We need 150 covers a year for a drone's receiver box, fitted over a wired floor 132 x 100 mm (x −72 to 60, z up from its top) whose parts and leads rise to 45 mm at y below −22 and to 41 mm elsewhere. The floor has its own rear wall, 85 x 41 mm, with 3.6 mm holes at y = ±39, z = 6 and 35, and two 10 mm hooks at y = ±32 near the front that catch at 45 degrees as the cover slides back 4 mm. The cover carries a 120 g antenna on a pedestal at (−7, 0) with M3 threads at ±12 and ±7 and 3 mm pegs at y = ±8.5; a mast foot at (−60, 15) with an 11 mm spigot and three M2.5 threads on a 16.5 mm circle; and a camera in front on M2 screws at y = ±10.5, z = 24 and 11.5, with a 16 mm ribbon. At x = −43, 24 and 50 a 3 mm rod crosses above on the line z = 96 + y.

The sloping rods decide the roof. At y = −50 their axis is at z = 46, so a square-edged box 48 mm high would hit them. A 6 x 6 mm bevel clears them by 4 / √2 − 1.5 = 1.3 mm.

I print the shell in PETG with its roof on the bed. The bevels then rise at 45 degrees and need no support. Walls are 2.4 mm; the roof thickens to 5.4 mm under antenna and mast, where the screws pull.

Two toes inside the front wall wedge under the hooks as the shell slides back. Four screws enter brass inserts in two solid posts, which stand just inside the floor's rear wall. Pedestal screws have 3.6 mm holes, since two prints never match exactly. One peg gets a 3.4 mm hole and the other a slot, which takes up the error in their distance.

Above z = 28 the front leans back 12 mm. A notch 17 mm wide in the front rim lets the ribbon out.

CAD program (FreeCAD, mm):

```python
"""Box shell. No lead passes through it but the camera's ribbon, which unplugs outside. It comes down a little ahead of its place and slides back, which wedges its toes under the floor's hooks; four screws draw it against the rear wall."""

import math
import FreeCAD as App
import Part
from FreeCAD import Vector

SIDES = (1, -1)
CLEAR = {2: 2.2, 2.5: 2.7, 3: 3.2, 4: 4.3}
WIDE_CLEAR = {2.2: 2.8, 3: 3.6}  # for the pedestal's M3 screws, which join two prints: 0.6 of room, as in ISO 273 coarse
BOX_REAR, BOX_FRONT, BOX_HALF, BOX_H, BOX_WALL, BOX_CORNER = -72, 60, 50, 48, 2.4, 7
BOX_KNEE, BOX_BROW, BOX_BEVEL = 28, 12, (6, 6)  # the front leans back above the knee; the roof's bevel, across and down
PANEL_HALF = 42.5
PANEL_H = 41
BOX_SCREWS, BOX_POST = [(s * 39, z) for s in SIDES for z in (6, 35)], (7.6, 35)  # y, z on the rear wall; depth and inner face of the shell's posts
TOE_Y = 32
TOE = (4, 10, 1)
ROOF_T, ROOF_PAD = 5.4, (19, -22, 32)  # the roof is thicker under mast and antenna: front, right and left edge
BOX_NICK, BOX_NICK_X = (12, 2), -20
FLOOR_PLAY = 0.25
CAMERA_Z = 19
CAMERA_HOLES = [(y * 10.5, z) for y in SIDES for z in (5, -7.5)]  # M2 on 21 x 12.5
RIBBON = (17, 2)
RIBBON_Z = 5
MAST_AT = (-60, 15)
FOOT_PILOT = (11, 8.5)
FOOT_PCD = 16.5
PEDESTAL_X = -7
PEDESTAL_SCREWS = [(x * 12, y * 7) for x in SIDES for y in SIDES]
PEDESTAL_PEGS = [(0, 8.5), (0, -8.5)]
PEG_HOLE = 3.4
PEG_SLOT = 4.2


def turned(points, angle):
    c, s = math.cos(math.radians(angle)), math.sin(math.radians(angle))
    return [(x * c - y * s, x * s + y * c) for x, y in points]


def shifted(points, by):
    return [(x + by[0], y + by[1]) for x, y in points]


FOOT_HOLES = [turned([(FOOT_PCD / 2, 0)], a)[0] for a in (0, 120, 240)]


def rounded_rectangle(z, rear, front, half, corner):
    centres = [(front - corner, half - corner), (rear + corner, half - corner),
               (rear + corner, corner - half), (front - corner, corner - half)]
    arcs = [Part.ArcOfCircle(Part.Circle(Vector(x, y, z), Vector(0, 0, 1), corner), i * math.pi / 2, (i + 1) * math.pi / 2)
            for i, (x, y) in enumerate(centres)]
    edges = []
    for i, arc in enumerate(arcs):
        edges.append(arc.toShape())
        edges.append(Part.LineSegment(arc.EndPoint, arcs[(i + 1) % 4].StartPoint).toShape())
    return Part.Wire(edges)


def box_body(wall=0):
    """The box's outside, or with a wall the room within it."""
    across, down = BOX_BEVEL
    brow, ease = BOX_FRONT - BOX_BROW, 0.4 * wall
    rows = [(0, BOX_REAR + wall, BOX_FRONT - wall, BOX_HALF - wall, BOX_CORNER - wall), (BOX_KNEE - ease, BOX_REAR + wall, BOX_FRONT - wall, BOX_HALF - wall, BOX_CORNER - wall),
            (BOX_H - down - ease, BOX_REAR + wall, brow - wall, BOX_HALF - wall, BOX_CORNER - wall),
            (BOX_H - wall, BOX_REAR + across + ease * 1.5, brow - across - ease * 1.5, BOX_HALF - across - ease * 1.5, BOX_CORNER - across - ease)]
    return Part.makeLoft([rounded_rectangle(*row) for row in rows], True, True)


def peg_seats(pegs):
    """A hole for the left peg, and for the right one a slot that points at it and takes up the scatter of their distance."""
    r, h = PEG_HOLE / 2, (PEG_SLOT - PEG_HOLE) / 2
    hole = Part.Wire([Part.Circle(Vector(*pegs[0], 0), Vector(0, 0, 1), r).toShape()])
    x, y = pegs[1]
    a, b, c, d = Vector(x + r, y + h, 0), Vector(x - r, y + h, 0), Vector(x - r, y - h, 0), Vector(x + r, y - h, 0)
    slot = Part.Wire([
        Part.Arc(a, Vector(x, y + h + r, 0), b).toShape(),
        Part.LineSegment(b, c).toShape(),
        Part.Arc(c, Vector(x, y - h - r, 0), d).toShape(),
        Part.LineSegment(d, a).toShape(),
    ])
    return [Part.Face(hole), Part.Face(slot)]


outside, room, seats = box_body(), box_body(BOX_WALL), peg_seats(shifted(PEDESTAL_PEGS, (PEDESTAL_X, 0)))
wall = BOX_FRONT - BOX_WALL

solids = [Part.makeBox(ROOF_PAD[0] - BOX_REAR, ROOF_PAD[2] - ROOF_PAD[1], ROOF_T, Vector(BOX_REAR, ROOF_PAD[1], BOX_H - ROOF_T))]
for y in (BOX_POST[1], -BOX_HALF):
    solids.append(Part.makeBox(BOX_WALL + BOX_POST[0], BOX_HALF - BOX_POST[1], BOX_H, Vector(BOX_REAR, y, 0)))
inside = room.cut(solids)

toes = []
for s in SIDES:
    y = s * TOE_Y - TOE[1] / 2
    profile = Part.makePolygon([Vector(wall - TOE[0], y, 0), Vector(wall, y, 0), Vector(wall, y, TOE[0] + TOE[2]),
                                Vector(wall - TOE[0], y, TOE[2]), Vector(wall - TOE[0], y, 0)])
    toes.append(Part.Face(profile).extrude(Vector(0, TOE[1], 0)))
shell = outside.cut(inside).fuse(toes).removeSplitter()

# rear wall
panel_half, panel_h = PANEL_HALF + FLOOR_PLAY, PANEL_H + FLOOR_PLAY
cuts = [Part.makeBox(BOX_WALL, 2 * panel_half, 2 * panel_h, Vector(BOX_REAR, -panel_half, -panel_h))]
for y, z in BOX_SCREWS:
    cuts.append(Part.makeCylinder(4 / 2, BOX_WALL + BOX_POST[0], Vector(BOX_REAR, y, z), Vector(1, 0, 0)))

# roof
for seat in seats:
    cuts.append(seat.translated(Vector(0, 0, BOX_H - ROOF_T)).extrude(Vector(0, 0, ROOF_T)))
for places, d in ((shifted(PEDESTAL_SCREWS, (PEDESTAL_X, 0)), WIDE_CLEAR[3]), (shifted(FOOT_HOLES, MAST_AT), CLEAR[2.5]), ([MAST_AT], FOOT_PILOT[0] + 0.4)):
    for x, y in places:
        cuts.append(Part.makeCylinder(d / 2, ROOF_T, Vector(x, y, BOX_H - ROOF_T)))

# front wall
for y, z in shifted(CAMERA_HOLES, (0, CAMERA_Z)):
    cuts.append(Part.makeCylinder(CLEAR[2] / 2, BOX_WALL, Vector(wall, y, z), Vector(1, 0, 0)))
ribbon_h = 2 * RIBBON_Z + RIBBON[1]
cuts.append(Part.makeBox(BOX_WALL, RIBBON[0], ribbon_h, Vector(wall, -RIBBON[0] / 2, -ribbon_h / 2)))  # the camera's ribbon comes out under this notch, and is plugged in outside

edge_x, edge_y = BOX_FRONT - BOX_BROW - BOX_BEVEL[0], BOX_HALF - BOX_BEVEL[0]
nick = Part.makeBox(BOX_NICK[0], 3 * BOX_NICK[1], BOX_NICK[1] / 2, Vector(-BOX_NICK[0] / 2, -3 * BOX_NICK[1] / 2, -BOX_NICK[1] / 4))
places = [App.Placement(Vector(BOX_NICK_X, s * edge_y, BOX_H), App.Rotation(Vector(1, 0, 0), -s * 45)) for s in SIDES]
places.append(App.Placement(Vector(edge_x, 0, BOX_H), App.Rotation(Vector(0, 0, 1), -90) * App.Rotation(Vector(1, 0, 0), -45)))
for place in places:
    cuts.append(nick.transformed(place.toMatrix()))  # nicks in the roof's edges

result = shell.cut(cuts).removeSplitter()
Part.show(result)
```
